- Inner box of a small oven for chromatography columns, open to the front.
- Foam surrounds a space 344 wide and 90 high. A front panel stands 54.5 ahead of the box's outer rear face.
- Datum: the middle of that rear face (x, height).
- Behind it, three 60 mm fans at x = -105, 0, 105, height -12, holes 50 square. Fingers must not reach them.
- Six M3 posts carry the box: x = ±160, heights -35, -13.5 and 35.
- Sensors, two M3 screws 24 apart: probe (0, 27), vapour (-130, 30), both needing an opening; cut-out (130, 30), which feels the metal.
- Column clips: x = ±52, heights -32 and 25.
- A leak, held in by a glued rubber dam, leaves through the floor at x = ±142, 28 ahead of the rear face.
- Solvent vapour, 15 to 60 °C. 400 a year.

The box must stand solvent and wipe clean, so it is 304 sheet, 1.21 thick, polished. A drawn tub would be seamless but needs a press tool that 400 a year don't repay. Laser and brake make it from one blank: a rear wall with four flanges.

The flanges stop short of the corners so that each can be bent on its own. The corners are therefore open, which is acceptable because the rubber dam keeps liquid off the edges. The flanges are 54.2 deep and end 0.3 behind the front panel.

The fan guards are cut into the wall itself: four rings of slots, 3.6 wide, on four spokes, 50 across. They save three bought guards and stop a finger.

Probe and vapour sensor get 5 mm openings; the cut-out has none and lies on bare metal. All screws pass through 3.4 holes, and two 6 mm holes drain the floor.

CAD program (CadQuery, mm):

```python
"""Oven liner.

x runs to the right, y to the back, z up. The brief's datum, the middle of the outer rear face, lies at (0, 100, 70).
"""

import math

import cadquery as cq

TALL = 240
LOW = 150
HEIGHT = {"detector": LOW, "oven": LOW, "sampler": TALL, "pump": TALL}
SHEET = 1.52
COVER_T = 1.21
RIM = 44
FAN_HOLES = {80: 71.5, 60: 50}
TRAY_L = (20, 40)
TRAY_Y = {module: RIM + (18 if module == "oven" else 1) for module in HEIGHT}
OVEN_HALF = 172
OVEN_Z = (25, 115)
OVEN_BACK = 100
OVEN_FANS = [(x, 58) for x in (-105, 0, 105)]
OVEN_POSTS = [(x, z) for x in (-160, 160) for z in (35, 105)]
ROUND_POSTS = [(x, 56.5) for x in (-160, 160)]  # these two stand between the fins of a heat exchanger behind the box
COLUMN_HOLDER_X = (-52, 52)
COLUMN_SCREW_Z = (38, 95)
PROBE_AT, CUTOUT_AT, OVEN_SENSOR_SCREW_X = (0, 97), (130, 100), (-12, 12)
VAPOUR_AT = (-130, 100)
OVEN_DRAINS = [(x, TRAY_Y["oven"] + TRAY_L[0] / 2) for x in (-142, 142)]
FRONT = (0, -1, 0)
UP = (0, 0, 1)
DOWN = (0, 0, -1)
CLEAR = {2.5: 2.9, 3: 3.4, 4: 4.5, 5: 5.5}


def square(side, about=(0, 0)):
    return [(about[0] + u * side / 2, about[1] + v * side / 2) for u, v in ((-1, -1), (1, -1), (1, 1), (-1, 1))]


def shifted(points, by):
    return [(u + by[0], v + by[1]) for u, v in points]


def flange(middle, length, inward, up, height, t):
    """A square bend of inside radius t with its flange. middle is the midpoint of its outside corner."""
    normal = cq.Vector(*inward).cross(cq.Vector(*up))
    outer, inner = (2 * t - r * math.sqrt(0.5) for r in (2 * t, t))
    return (
        cq.Workplane(cq.Plane(origin=middle, xDir=inward, normal=normal))
        .workplane(offset=-length / 2)
        .moveTo(2 * t, 0)
        .threePointArc((outer, outer), (0, 2 * t))
        .lineTo(0, height)
        .lineTo(t, height)
        .lineTo(t, 2 * t)
        .threePointArc((inner, inner), (2 * t, t))
        .close()
        .extrude(length)
    )


def grille(d, slot=3.6, web=2.4):
    """Rings of slots in an upright sheet, on four spokes."""
    rings = cq.Sketch()
    r = d / 2
    while r > slot + web:
        rings = rings.circle(r).circle(r - slot, mode="s")
        r -= slot + web
    return rings.rect(d + 2, web, mode="s").rect(web, d + 2, mode="s")


def across(xs, about):
    return shifted([(x, 0) for x in xs], about)


def oven_sensor_screws():
    return [p for middle in (PROBE_AT, CUTOUT_AT, VAPOUR_AT) for p in across(OVEN_SENSOR_SCREW_X, middle)]


def oven_fan_screws():
    """Two for each fan: on the inner side of the outer fans, and across the middle one."""
    left, middle, right = (square(FAN_HOLES[60], fan) for fan in OVEN_FANS)
    return left[1:3] + middle[::2] + right[::3]


t, (z0, z1), half, y = COVER_T, OVEN_Z, OVEN_HALF, OVEN_BACK
deep = y - RIM - SHEET - 0.3
mid_z = (z0 + z1) / 2

liner = cq.Workplane("XZ", origin=(0, y, mid_z)).rect(2 * half - 4 * t, z1 - z0 - 4 * t).extrude(t)
for z, inward in ((z0, UP), (z1, DOWN)):
    liner = liner.union(flange((0, y, z), 2 * half - 6 * t, inward, FRONT, deep, t))
for side in (-1, 1):
    liner = liner.union(flange((side * half, y, mid_z), z1 - z0 - 6 * t, (-side, 0, 0), FRONT, deep, t))

rings = grille(50)
for x, z in OVEN_FANS:
    liner = liner.cut(cq.Workplane("XZ", origin=(x, y, z)).placeSketch(rings).extrude(t))

screws = OVEN_POSTS + ROUND_POSTS + oven_fan_screws() + oven_sensor_screws() + [(x, z) for x in COLUMN_HOLDER_X for z in COLUMN_SCREW_Z]
rear = cq.Workplane("XZ", origin=(0, y, 0))
liner = liner.cut(rear.pushPoints(screws).circle(CLEAR[3] / 2).extrude(t))
liner = liner.cut(rear.pushPoints([PROBE_AT, VAPOUR_AT]).circle(5 / 2).extrude(t))
liner = liner.cut(cq.Workplane("XY", origin=(0, 0, z0)).pushPoints(OVEN_DRAINS).circle(6 / 2).extrude(t))

result = liner
```
